A folded guard of 320 × 280 mm covers the wiring behind a robot's base, but the cast wall there is only 270 to 290 mm wide, so a backing sheet must close the gap round its rim. From the guard's centre, the wall has a cable opening of 200 × 130 mm centred 70 mm below and a recess of 196 × 88 mm centred 55 mm above. An M6 earth screw sits 114 mm to the left at mid-height and must reach bare metal. Four posts with M8 studs, on 228 × 200 mm, screw into the wall and can clamp the sheet. It carries no load beyond an occasional knock. 800 a year.

Only the rim and the four corners have work to do, so this is a frame rather than a full sheet. I laser-cut it from 2 mm DC01, 320 × 280 mm like the guard, and powder-coat it. It needs no folds and no screws of its own: the posts' studs pass through four 9 mm holes and clamp it to the wall.

The window is a cross made of two rectangles. The upright one, 200 × 256 mm, uncovers the cable opening and the recess, all but a 7 mm strip at the bottom. The level one, 256 × 120 mm, leaves the earth screw free on the wall's bare metal. Between its arms, the corners stay solid under the posts.

The window's eight outer corners are rounded 15 mm. Its edges are broken on both sides, because the harness passes through it, and so is the sheet's outline.

The part in build123d (millimetres):

```python
"""Box back."""

from types import SimpleNamespace as Sizes
from build123d import *

CLEARANCE = {3: 3.4, 4: 4.5, 5: 5.5, 6: 6.6, 8: 9, 10: 11, 12: 13.5, 16: 17.5, 20: 22, 24: 26}
CUT = Mode.SUBTRACT


def corners(length, width):
    return [(i * length / 2, j * width / 2) for i, j in ((1, 1), (-1, 1), (-1, -1), (1, -1))]


BOX = Sizes(width=320, height=280, depth=140, gap=0.5, sheet=3, bend=3, relief=8, seam=0.3, back=2, back_window=[(200, 256), (256, 120)], up=185, posts=(228, 200), post=16, screw=6,
            power=(55, -55), data=(70, 65), tool=(125, 20), air=(125, -35), earth=(-80, -55))

b = BOX
with BuildPart() as back:
    with BuildSketch():
        RectangleRounded(b.width, b.height, 3)
        for window in b.back_window:
            RectangleRounded(*window, 15, mode=CUT)
        with Locations(*corners(*b.posts)):
            Circle(CLEARANCE[8] / 2, mode=CUT)
    extrude(amount=b.back)

result = back.part
```
